- Closes the top of one shoulder of a sheet-metal cover against dust and film scraps.
- Datum: the cover's centre line and the front plate's back face. The top surface is height 0.
- Side wall: inner face 958 from the centre, 2 mm steel.
- In front lies a 2 mm rim, flush with the top, which ends 85 back. Its level part starts beyond a bend at 522 from the centre.
- Behind, an upright wall has its front face 318 back. The cover must come off forward, so this part may not be fixed to the wall.
- A cable tray lies 5 above the top surface, over the last 32 before the wall.
- Load: its own weight, and the starts and stops of the moving cover.
- 40 a year.

With a tray only 5 mm above the last 32 mm, neither an upturned edge nor screw heads have much room there. Further forward screws would have room, but they need a flange or an overlap, and welds need neither. The lid is therefore a flat plate, laser-cut from 2 mm S235 and welded flush to the rim and the side wall. It has the same thickness as both, so top and underside line up.

It measures 433 x 233 mm. The depth fills the space from the rim's rear edge to the upright wall, which it meets but isn't joined to, so the cover still pulls off forward. The inner edge stops at 525 mm from the centre, 3 mm outside the rim's bend. There the rim is already flat and the weld has an even joint.

Two welded edges carry a plate of about 1.6 kg, and it needs no folds. It is painted with the cover.

The model, in CadQuery:

```python
"""Nose lid. It lies on the -X side of the centre line, X = 0. The front plate's back face is at Y = -1311, with +Y to the rear, and the top surface at Z = 3765."""

import cadquery as cq

NOSE_Y = (-1313, -993)
NOSE_X = (905, 960)
NOSE_Z = (3293, 3765)
NOSE_SHEET = 2
NOTCH_X = (400, 522)
RIM = 85

NOSE_SPAN = (NOSE_Y[0] + NOSE_SHEET, NOSE_Y[1])

x = (NOSE_SHEET - NOSE_X[1], -NOTCH_X[1] - 3)
y = (NOSE_SPAN[0] + RIM, NOSE_SPAN[1])

result = (
    cq.Workplane("XY", origin=(x[0], y[0], NOSE_Z[1] - NOSE_SHEET))
    .box(x[1] - x[0], y[1] - y[0], NOSE_SHEET, centered=False)
)
```
